- Covers the moving plate on which a wafer pod sits, and hides the slots in the fixed deck below.
- Datum: the pod's axis in the load plane; y towards the tool, z up.
- The plate's top is at z -4.5, its sides at x ±128.5. Its top edge is chamfered 1.5 all round, which clears an inside bend radius of up to 1.5. It is 10 thick and may be tapped. Two free 3.2 mm holes are at (±71, -74).
- These pass up through the cover: 12 mm pins at (±115, 80) and (0, -120); 11.8 mm plungers at (±116.5, 65), (±30.5, -110) and (±18, -89); a 16 mm sensor collar at (-25.5, 18).
- Keep open the plate's hook slot, x ±7.5, y 51 to 76, and its 7 mm hole at (0, -34).
- The deck is at z -38. Over the 70 mm stroke its slots appear at x ±59 to ±83, y -130 to 98, and at x -109 to -75, y -74 to 98.
- Stay 2 below the load plane. The pod does not rest on the cover.
- Wiped with isopropanol; 600 a year.

The deck slots set the outline. The back edge at y 106 covers their rear ends. From 260 wide at y -44 the cover narrows to 108 at y -190. At y -130 it is still 85 to each side, just outside the slots' 83.

It is laser-cut from 1.5 mm stainless 304, bent and polished. Bare steel has no coating for pods and cloths to wear through. The sheet lies on the plate, so its top is at z -3.

Six skirts, 31 deep, close the sides and end 4 above the deck. The two skirts at x ±130 lie against the plate and take two M3 screws each, which leaves the top free of heads. Two 3 mm holes take pressed studs that drop into the plate's free holes and steady the front.

Pins, plungers and sensor pass with 0.3 to 0.4 all round, so the cover never guides them.

The part in CadQuery (millimetres):

```python
"""Dock cover. Mirror-polished, with a skirt all round."""

import math
import cadquery as cq

SHEET = 1.5
BEND = 2 * SHEET  # outside radius; inside radius SHEET
LOCATING_PINS = [(-115, 80), (115, 80), (0, -120)]
PIN_D = 12
DOCK_W, DOCK_BACK, DOCK_SHOULDER, DOCK_FRONT, DOCK_FRONT_W, DOCK_TOP, DOCK_SKIRT = 260, 106, -44, -190, 108, -3, 31
PLATE_TOP = DOCK_TOP - SHEET
PLATE_BOTTOM = PLATE_TOP - 10
SEAT_PADS, INFO_PADS, PLUNGER_D = [(-116.5, 65), (116.5, 65)], [(-30.5, -110), (-18, -89), (18, -89), (30.5, -110)], 12
PLUNGERS = SEAT_PADS + INFO_PADS
PRESENCE_AT, SIGHT_HOLE, COVER_STUDS = (-25.5, 18), (0, -34), [(-71, -74), (71, -74)]
HOOK_SLOT = (-7.5, 7.5, 51, 76)
CLEARANCE = {2.5: 2.9, 3: 3.4, 4: 4.5, 5: 5.5, 6: 6.6, 8: 9}

DOCK_CORNERS = [(-DOCK_FRONT_W / 2, DOCK_FRONT), (DOCK_FRONT_W / 2, DOCK_FRONT), (DOCK_W / 2, DOCK_SHOULDER), (DOCK_W / 2, DOCK_BACK), (-DOCK_W / 2, DOCK_BACK), (-DOCK_W / 2, DOCK_SHOULDER)]


def skirt(corner, way, length, first, last):
    """The bend and flange along one edge. first and last are the tangents of half the turns at its ends."""
    inward = cq.Vector(0, 0, 1).cross(way)
    start, end = BEND * first + 0.5, length - BEND * last - 0.5
    r = math.sqrt(0.5)
    bend = (
        cq.Workplane(cq.Plane(origin=corner, xDir=inward, normal=way))
        .workplane(offset=start)
        .moveTo(BEND, 0)
        .threePointArc((BEND - BEND * r, -BEND + BEND * r), (0, -BEND))
        .lineTo(SHEET, -BEND)
        .threePointArc((BEND - SHEET * r, -BEND + SHEET * r), (BEND, -SHEET))
        .close()
        .extrude(end - start)
    )
    # beyond the bend a flange runs on to close the corner
    close_start = start - SHEET * first - 0.3
    close_end = end + SHEET * last + 0.3
    shoulder = BEND + SHEET / 2
    wall = (
        cq.Workplane(cq.Plane(origin=corner, xDir=way, normal=inward * -1))
        .polyline([
            (start, -BEND), (start, -shoulder), (close_start, -shoulder), (close_start, -DOCK_SKIRT),
            (close_end, -DOCK_SKIRT), (close_end, -shoulder), (end, -shoulder), (end, -BEND),
        ])
        .close()
        .extrude(-SHEET)
    )
    return bend.union(wall)


piece = (
    cq.Workplane(origin=(0, 0, DOCK_TOP))
    .polyline(DOCK_CORNERS)
    .close()
    .offset2D(-BEND, "intersection")
    .extrude(-SHEET)
)

corners = [cq.Vector(x, y, DOCK_TOP) for x, y in DOCK_CORNERS]
sides = [b - a for a, b in zip(corners, corners[1:] + corners[:1])]
ways = [side.normalized() for side in sides]
turns = [math.tan(ways[k - 1].getAngle(ways[k]) / 2) for k in range(len(ways))]
for k, corner in enumerate(corners):
    piece = piece.union(skirt(corner, ways[k], sides[k].Length, turns[k], turns[(k + 1) % len(turns)]))

for points, d in ((LOCATING_PINS, PIN_D + 0.6), (PLUNGERS, PLUNGER_D + 0.6), ([PRESENCE_AT], 16.6), ([SIGHT_HOLE], 7), (COVER_STUDS, 3)):
    piece = piece.cut(cq.Workplane(origin=(0, 0, DOCK_TOP)).pushPoints(points).circle(d / 2).extrude(-SHEET))

u0, u1, v0, v1 = HOOK_SLOT
hook_slot = (
    cq.Workplane(origin=((u0 + u1) / 2, (v0 + v1) / 2, PLATE_TOP))
    .rect(u1 - u0, v1 - v0)
    .extrude(SHEET)
    .edges("|Z")
    .fillet(2)
)
piece = piece.cut(hook_slot)

# Clearance holes for the dock cover screws, through both sides
screw_holes = (
    cq.Workplane("YZ", origin=(-DOCK_W / 2, 0, 0))
    .pushPoints([(y, PLATE_BOTTOM + 3) for y in (-25, 50)])
    .circle(CLEARANCE[3] / 2)
    .extrude(DOCK_W)
)
result = piece.cut(screw_holes)
```
